- Closes the slit between one side of a sheet-metal box and the round robot base on which the box stands.
- Datum: the base's axis and the floor.
- The base flares: radius 98 at 2 high, 84 at 45 and 75 at 88.
- The box's side wall is flat, its inner face 44 from the axis. Its edge stops about 1.5 short of the flare.
- A plate inside the box ends 42 from the axis, which leaves 2 between plate and wall.
- Close the slit from 2 to 88 high; another seal takes over above.
- Keeps out dust and splashes. It carries no load, but must take up the scatter of a painted casting.
- It goes in before the box is pushed on from behind, and has to stay put meanwhile.
- Both sides of the box need one: 600 a year.

A casting's skin and a folded edge never match closely, so the slit needs something soft. I use self-adhesive closed-cell foam: it takes up the scatter, soaks up no coolant, and stays on the wall while the box is pushed on.

The sheet is 2 mm thick, which fills the room between the plate's edge and the box's wall. The front edge is an arc worked out for the middle of the foam, 43 mm from the axis, and set 0.5 mm into the flare. Pushing the box home presses it shut.

The strip is 10 mm wide, enough to stick to, and its back edge is the same arc moved back. It is flat, so one outline serves left and right, with the adhesive on whichever face meets the wall. A laser cuts it from sheet without a tool.

CAD program (CadQuery, mm):

```python
"""Box side seal. Sticks inside a side of the box, with its edge on the flare; its y is the height"""

import math
import cadquery as cq

FLARE = [(99, 0), (85, 42), (74.5, 90), (70, 140)]  # radius, height
BOX_WIDTH = 92
BOX_BOTTOM = 2
BOX_TOP = 100
BOX_SUNK = 12
SHEET = 2
BOX_FOAM, BOX_FOAM_PRESS, SIDE_FOAM_W = 2, 0.5, 10  # the box's seals: thickness, how far their edges are pressed, and width of the side ones

flare_curve = cq.Edge.makeSpline([cq.Vector(*p) for p in FLARE])


def flare_radius(z):
    """Radius of the flare at this height, by bisection along the curve."""
    low, high = 0.0, 1.0
    for _ in range(40):
        middle = (low + high) / 2
        if flare_curve.positionAt(middle).y < z:
            low = middle
        else:
            high = middle
    return flare_curve.positionAt(low).x


def on_flare(y, gap, low, high):
    """x, z of three points on an arc that follows the flare, at this y and with this gap."""
    return [(math.sqrt((flare_radius(z) + gap) ** 2 - y**2), z) for z in (low, (low + high) / 2, high)]


PLATE_TOP = BOX_TOP - BOX_SUNK

edge = on_flare(BOX_WIDTH / 2 - SHEET - BOX_FOAM / 2, -BOX_FOAM_PRESS, BOX_BOTTOM, PLATE_TOP)
back = [(x + SIDE_FOAM_W, z) for x, z in edge]
seal = (
    cq.Workplane("XY")
    .moveTo(*edge[0])
    .threePointArc(edge[1], edge[2])
    .lineTo(*back[2])
    .threePointArc(back[1], back[0])
    .close()
    .extrude(BOX_FOAM)
)

result = seal
```
